Inside a robot joint this part carries the motor's torque, about 1 N m at peak and at up to 3,030 rpm, to the wave generator of a strain wave gear, while an 11 mm tube with wires passes through its middle. From the gear's front face: the generator has a 27.5 mm bore with a 1 mm flat and lies at 0.6 to 6.5 mm; two 25 × 37 × 7 ball bearings sit at −7 to 0 and 25.5 to 32.5 mm; springless rubber seals run on 25 mm at −10.5 and 35 mm; the rotor's hub, bore 24.5 mm, is pressed on from 39 to 61 mm. 8,000 are needed a year.

Seal lips run here at π × 0.025 × 50.5 = 4 m/s, so the shaft is turned from 42CrMo4, hardened and ground. A 16 mm bore leaves 2.5 mm a side round the wire tube and a 4.5 mm wall under the bearings.

The diameters step so that no piece scrapes the generator's or the hub's seat. From the front come the generator, up to a collar, then the front bearing, up to the generator seat's shoulder. From the rear, bearing and seal pass over the hub's seat, which is 0.4 mm smaller than the seal's track.

The seals' tracks are spared too. If they shared the bearings' 25.008 mm, each bearing, 0.008 mm tight, would be pressed across the track of a lip and could score it. So both tracks are ground to 24.95 mm, from the front end to −7.5 mm and from 33 mm to the hub's seat: the bearings pass them with 0.05 mm of play, and a taper 0.5 mm long leads each up to its journal. The lips allow that: a seal's shaft is held to h11, here 24.87 to 25 mm.

The generator has only 0.03 mm of play and is driven by a flat. A press fit would expand it and take the play from its thin bearing. The hub is pressed on with 0.03 mm of interference and stops on the shaft's end, which sets its height.

The part in CadQuery (millimetres):

```python
"""Large input shaft. A flat drives the wave generator, which slides on so that its thin bearing keeps its play."""

import cadquery as cq

CLOSE, GROUND_PRESS = 0.03, 0.03  # play of what is dowelled, or bonded to run true; interference between ground seats
LEAD_IN = 0.4
FLANGE_WEB = 2
PRELOAD_GAP = 1.5
SHAFT_FLAT = 1
SEAL_GAP = 0.5
SEAL_FLOOR = 1
STAR_Z = 6

nose = 55.5  # port's axis to the flat ring of the output
ring = 10  # width of a flat ring
spline_w = 6.5
rollers_w = 16
brim = 3
shaft_d = 25
shaft_bore = 16
bearing_w = 7
seal_w = 4
stack = 16
stack_lift = 1  # over the rear seal's floor; the winding hangs round the bearing's boss

face = -nose - ring
flange_h = FLANGE_WEB + seal_w + PRELOAD_GAP + bearing_w
gear_h = spline_w + rollers_w + brim
gear_z = face + flange_h
seal_z = gear_z + gear_h + bearing_w + SEAL_GAP
seal_top = seal_z + seal_w
stack_z = seal_top + SEAL_FLOOR + stack_lift
deck = stack_z + stack
generator_bore, hub_bore = shaft_d + 2.5, shaft_d - 0.5


def input_shaft_outline():
    """From the front bearing's shoulder: seal's track, journal, wave generator's seat and collar, journal, seal's track, seat of the hub.
    The tracks are smaller than the journals, so that no bearing is pressed across them."""
    journal, track = shaft_d / 2 + 0.004, shaft_d / 2 - 0.025
    seat, hub = (generator_bore - CLOSE) / 2, (hub_bore + GROUND_PRESS) / 2
    start, step, end = FLANGE_WEB + 0.5 - flange_h, stack_z - 0.5 - gear_z, deck + STAR_Z - gear_z
    return [
        (shaft_bore / 2, start),
        (track - LEAD_IN, start), (track, start + LEAD_IN),
        (track, -bearing_w - 0.5),
        (journal, -bearing_w), (journal, 0),
        (seat - 0.3, 0), (seat, 0.3), (seat, spline_w),
        (seat + 1, spline_w), (seat + 1, spline_w + 2),
        (journal + 1.2, spline_w + 3), (journal + 1.2, gear_h),
        (journal, gear_h), (journal, gear_h + bearing_w),
        (track, gear_h + bearing_w + 0.5), (track, step - 0.4),
        (hub, step), (hub, end - LEAD_IN), (hub - LEAD_IN, end),
        (shaft_bore / 2, end),
    ]


shaft = cq.Workplane("XZ").polyline(input_shaft_outline()).close().revolve(360, (0, 0), (0, 1))
flat = (
    cq.Workplane("XY", origin=((generator_bore - CLOSE) / 2, 0, 0))
    .box(2 * SHAFT_FLAT, shaft_d, spline_w, centered=(True, True, False))
)

result = shaft.cut(flat)
```
